Design the end cover for a robot's last wrist joint, IP65, 600 a year. Heights are from the axis of the housing's side port: the 101 to 103 mm round housing ends in a curved rim that rises from 24 through 32 to 52 at the port, with a gasket 1.75 wide and 2.4 high to be squeezed to 1.8, and three M2.5 threads at 43.5 radius in 9 mm pockets, their floors at 45 on the port's side and 26 at ±120°. Inside, a 77 mm lamp board has its top at 57.7; its 25 mm push button reaches 69, and a 32 mm foam washer on the button, standing at 63.2, seals when squeezed to 2.7. A clear ring, 66.2 bore, 101 outside and 3 thick, lies on the cover at 65.5 and must pull off by hand; its six 3.2 mm pegs, 6 long, stand at 36 radius from 12° on, each with an O-ring 3 × 1.5.

The cover has to seal against a curved rim, a button and six pegs, so I mould it in PC-ABS V0, with a 2.6 mm wall and inner corners rounded to 1.3 mm.

The top is a shelf at 65.5 for the clear ring, round a middle 66 mm across that rises to 68.5, level with the ring. The button passes a 26.2 mm hole, and the underside at 65.9 squeezes its foam to 2.7. Each peg hole has a counterbore of 5.4 × 1.8 mm, so its O-ring is pinched by about a quarter: it seals and grips, yet lets go once the ring is lifted. The ring's edge lies flush with the cover's, which alone would leave no hold for a fingernail. So the shelf's outer edge has a notch opposite the port, 12 mm wide, 2 mm deep from the outside and 1 mm high; behind it the wall is still 2.1 mm thick.

Three posts reach down to the pocket floors and so limit the gasket's squeeze. Their screw heads lie in wells under the clear ring, which therefore comes off first. A groove round each screw in the post's foot takes a small O-ring. At the rim the gasket sits in a rebate behind a 0.8 mm skirt, which stops 0.3 mm short of the housing and keeps jets off the rubber.

The model, in CadQuery:

```python
"""Light cap."""

import math
import cadquery as cq

SQUEEZE = 0.25  # of a cap gasket's height; it is of 30 Shore A
SKIRT, SEAM_GAP = 0.8, 0.3  # the cap's edge outside its gasket: thickness, and gap to the housing
FOOT_GLAND = 0.8
FOOT_GLAND_D = 5.4
THIRDS = (0, 120, 240)
HEAD = {2.5: 4.5, 3: 5.5, 4: 7, 5: 8.5, 6: 10}
CLEAR = {2.5: 2.9, 3: 3.4, 4: 4.5, 5: 5.5, 6: 6.6}

# The small joint. z runs along its axis toward the cap, from the axis of the side port, which points to +x.
PORT_D = 101
BELLY, CROWN, TOP = 103, 101, 68.5
FACE, BAND = -70.5, 8
FRONT = FACE + BAND  # the housing's mouth
SEAM = (24, 32, 52)
CAP_R, CAP_M = 43.5, 2.5
CAP_WALL, GASKET, BOSS = 2.6, 2.4, 9
GASKET_GAP = GASKET * (1 - SQUEEZE)

CAP_GRIP = 6
LENS_BORE, LENS_T = 66, 3
LENS_NOTCH = (2, 12, 1)  # for a fingernail under the clear ring's edge: depth from the outside, width, height
LED_R = 36
PEG_D = 3.2
PEG_GLAND_D = 5.4
PEG_GLAND = 1.8
LED_ANGLES = range(12, 360, 60)
BUTTON_D = 25


def polar(r, angle, z=0):
    return cq.Vector(r * math.cos(math.radians(angle)), r * math.sin(math.radians(angle)), z)


def turned(profile):
    """A turned piece, its section given as (diameter, z)."""
    return cq.Workplane("XZ").polyline([(d / 2, z) for d, z in profile]).close().revolve(360, (0, 0, 0), (0, 1, 0))


def circle_through(a, b, c):
    """Centre and radius of the circle through three points."""
    (ax, ay), (bx, by), (cx, cy) = a, b, c
    a2, b2, c2 = ax ** 2 + ay ** 2, bx ** 2 + by ** 2, cx ** 2 + cy ** 2
    d = 2 * (ax * (by - cy) + bx * (cy - ay) + cx * (ay - by))
    x = (a2 * (by - cy) + b2 * (cy - ay) + c2 * (ay - by)) / d
    y = (a2 * (cx - bx) + b2 * (ax - cx) + c2 * (bx - ax)) / d
    return x, y, math.hypot(ax - x, ay - y)


def barrel_radius(z):
    """The outside swells from the mouth to the belly, and falls again to the cap's crown."""
    x, y, r = circle_through((PORT_D / 2, FRONT), (BELLY / 2, 0), (CROWN / 2, TOP))
    return x + math.sqrt(r ** 2 - (z - y) ** 2)


def seam_z(at):
    """The seam under the cap is an arc that rises toward the port."""
    x, y, r = circle_through((-BELLY / 2, SEAM[0]), (0, SEAM[1]), (BELLY / 2, SEAM[2]))
    return y - math.sqrt(r ** 2 - (at - x) ** 2)


def above_seam(lift):
    reach = BELLY / 2 + 6
    far, mid, near = [(x, seam_z(x) + lift) for x in (-reach, 0, reach)]
    return (
        cq.Workplane("XZ")
        .moveTo(*far)
        .threePointArc(mid, near)
        .lineTo(BELLY, near[1])
        .lineTo(BELLY, BELLY)
        .lineTo(-BELLY, BELLY)
        .lineTo(-BELLY, far[1])
        .close()
        .extrude(BELLY, both=True)
    )


def barrel(z0, z1, inset=0):
    """The outside between two heights, or a face that far inside it, as a solid."""
    low, mid, high = [(inset - barrel_radius(z), z) for z in (z0, (z0 + z1) / 2, z1)]
    return (
        cq.Workplane("XZ")
        .moveTo(*low)
        .threePointArc(mid, high)
        .lineTo(0, z1)
        .lineTo(0, z0)
        .close()
        .revolve(360, (0, 0, 0), (0, 1, 0))
    )


def lug_places():
    """Where the cap's three feet stand, each a little under the seam."""
    places = []
    for a in THIRDS:
        z = math.floor(seam_z(polar(CAP_R, a).x - BOSS / 2) - 0.5)
        places.append(cq.Plane(polar(CAP_R, a, z), polar(1, a), (0, 0, 1)))
    return places


def cap_body(inset=0):
    """The cap as a solid, or its hollow: a rounded rim round a rebate for the lens."""
    top = TOP - inset
    shelf = top - LENS_T
    bore = LENS_BORE - 2 * inset
    body = barrel(SEAM[0] - 6, shelf, inset)
    middle = turned([(0, shelf), (bore, shelf), (bore - 0.2, top), (0, top)])
    if inset:  # inside, the walls meet in rounds of half their thickness
        body = body.faces(">Z").edges().fillet(inset / 2)
        middle = middle.faces(">Z").edges().fillet(inset / 2)
    return body.union(middle)


post = BOSS - 1
hollow = cap_body(CAP_WALL)
for place in lug_places():  # screw posts, joined to the wall
    hollow = hollow.cut(
        cq.Workplane(place)
        .center(post / 2, 0)
        .slot2D(2 * post, post)
        .extrude(TOP - place.origin.z, taper=-0.6)
    )

# for the gasket, behind a skirt that keeps water jets off it
rebate = barrel(SEAM[0] - 6, TOP, SKIRT).cut(above_seam(GASKET_GAP))

shell = cap_body().cut(hollow).intersect(above_seam(SEAM_GAP)).cut(rebate)

# feet: they set the cap's height and so limit the gasket's squeeze; the screws hold it sideways
foot = turned([(0, 0), (post - 0.6, 0), (post - 0.2, 9), (0, 9)])
gland = turned([(0, 0), (FOOT_GLAND_D, 0), (FOOT_GLAND_D - 0.1, FOOT_GLAND), (0, FOOT_GLAND)])

# Drafted holes for the three screws and their heads.
hole, well, tall = CLEAR[CAP_M], HEAD[CAP_M] + 0.5, 40
pin = turned([(0, 0), (hole, 0), (hole + 0.2, CAP_GRIP), (well, CAP_GRIP), (well + 0.8, CAP_GRIP + tall), (0, CAP_GRIP + tall)])

for place in lug_places():
    location = cq.Location(place)
    shell = (
        shell.union(foot.val().moved(location))
        .cut(gland.val().moved(location))
        .cut(pin.val().moved(location))
    )

window = turned([(0, 0), (PEG_GLAND_D, 0), (PEG_GLAND_D, -PEG_GLAND), (PEG_D + 0.3, -PEG_GLAND), (PEG_D + 0.2, -CAP_WALL), (0, -CAP_WALL)])
button = turned([(0, TOP), (BUTTON_D + 1.3, TOP), (BUTTON_D + 1.2, TOP - CAP_WALL), (0, TOP - CAP_WALL)])
shell = shell.cut(button)
for angle in LED_ANGLES:
    shell = shell.cut(window.translate(polar(LED_R, angle, TOP - LENS_T)))

# the notch, opposite the port; the box is centred on the shelf's edge, so a quarter of it cuts
depth, width, height = LENS_NOTCH
notch = cq.Workplane("XY").box(2 * depth, width, 2 * height)
shell = shell.cut(notch.translate((-barrel_radius(TOP - LENS_T), 0, TOP - LENS_T)))

result = shell
```
